The magnet yoke on each side of our pump sits in a two-part housing. One half is in place already, with both end plates welded to it. Design the half that closes it.

Datum: the pump's axis and mid-height; x outwards, y towards this half.
- The yoke's outer faces are at x = 145 and y = 69, up to z = ±124.5, with a 22 mm corner radius.
- Its side has M4 threads at x = 98, z = ±116.5, for countersunk screws.
- Its back has, at y = 13, an M8 thread for a lifting eye at z = 102 and an M3 thread for a countersunk screw at z = 91. An M4 thread for a button screw and cable lug is at y = 35, z = 66.
- The end plates reach y = 68.5 and x = 145, with 13 mm corners, and lie flush at z = ±127.5.
- The first half ends at y = -0.5. The column's casing ends at x = 59.

The cover stays on at 300 °C and comes off for service. 600 a year.

The cover protects the magnets and can be taken off with hex keys. It carries no lifting load, since the eye screws into the yoke behind it. Mild steel DC01, 2 mm thick, is cheap and bends well, and a silicone paint bears the bake.

One bend makes the part: a broad face lying on the yoke's side, and an end face on its back. The inner radius is 13 mm, to follow the end plates. It is 255 mm high, flush with them, and starts at x = 60, 1 mm from the casing. Its edge stops at y = 0.5, which leaves a 1 mm seam.

Two M4 screws hold the broad face and one M3 screw the seam. All are sunk flush, and the M4 holes are 5.6 mm wide so that the countersink leaves a 0.3 mm land in the thin sheet. The eye passes a 10 mm hole, which allows for the position of bent sheet. The lug's screw has a 4.5 mm hole.

The part in build123d (millimetres):

```python
"""Closing cover. The other half of a housing, with holes for a lifting eye and four screws.

Drawn lying on its broad face. From the brief's x = 60, y = 71 and mid-height,
x points down, y outwards and z towards the first half.
"""

from build123d import *

HEIGHT = 255
COLUMN_W = 118
PUMP_W, HOUSING_D, HOUSING_R = 294, 142, 15
SHEET = 2
GAP = 0.5  # between bent or welded pieces
COVER_SCREW_X, COVER_SCREW_PITCH = 98, 233
COVER_X = COLUMN_W / 2 + 2 * GAP
COVER_W, COVER_D = PUMP_W / 2 - COVER_X, HOUSING_D / 2 - GAP
EYE_AT, SEAM_SCREW_AT, EARTH_AT = (102, 13), (91, 13), (66, 35)
EYE_HOLE = 10
CLEAR = {3: 3.4, 4: 4.5, 6: 6.6, 8: 8.4}
SUNK_HEAD = {3: 6.72, 4: 8.96, 5: 11.2}  # ISO 10642
SUNK_HOLE = {3: 3.4, 4: 5.6, 5: 7.8}  # leaves a land under the head in 2 mm sheet
X, Y, Z = Vector(1, 0, 0), Vector(0, 1, 0), Vector(0, 0, 1)
ON_EDGE = (Align.CENTER, Align.MIN)


def at(origin, up, along=Z):
    """The place of a piece whose z points up and whose x points along."""
    return Plane(origin, along, up).location


def on_cover_end(place):
    return at((-place[0], COVER_W, HOUSING_D / 2 - place[1]), Y)


COVER_SCREWS = [at((end * COVER_SCREW_PITCH / 2, COVER_SCREW_X - COVER_X, 0), -Z, X) for end in (-1, 1)]


def channel(length, width, depth, t, r):
    """A sheet bent to a U: its back on z = 0, its length along x."""
    with BuildPart() as part:
        with BuildSketch(Plane.YZ):
            RectangleRounded(width, 2 * depth, r + t, align=ON_EDGE)
            offset(amount=-t, mode=Mode.SUBTRACT)
            Rectangle(width, depth, align=ON_EDGE, mode=Mode.INTERSECT)
        extrude(amount=length / 2, both=True)
    return part.part


def make_cover():
    with BuildPart() as part:
        add(channel(HEIGHT, 2 * COVER_W, COVER_D, SHEET, HOUSING_R - SHEET))
        split(bisect_by=Plane.ZX)
        with Locations(COVER_SCREWS):
            CounterSinkHole(SUNK_HOLE[4] / 2, SUNK_HEAD[4] / 2, counter_sink_angle=90)
    return part.part


with BuildPart() as part:
    add(make_cover())
    with Locations(on_cover_end(EYE_AT)):
        Hole(EYE_HOLE / 2, SHEET)
    with Locations(on_cover_end(EARTH_AT)):
        Hole(CLEAR[4] / 2, SHEET)
    with Locations(on_cover_end(SEAM_SCREW_AT)):
        CounterSinkHole(SUNK_HOLE[3] / 2, SUNK_HEAD[3] / 2, SHEET, 90)

result = part.part
```
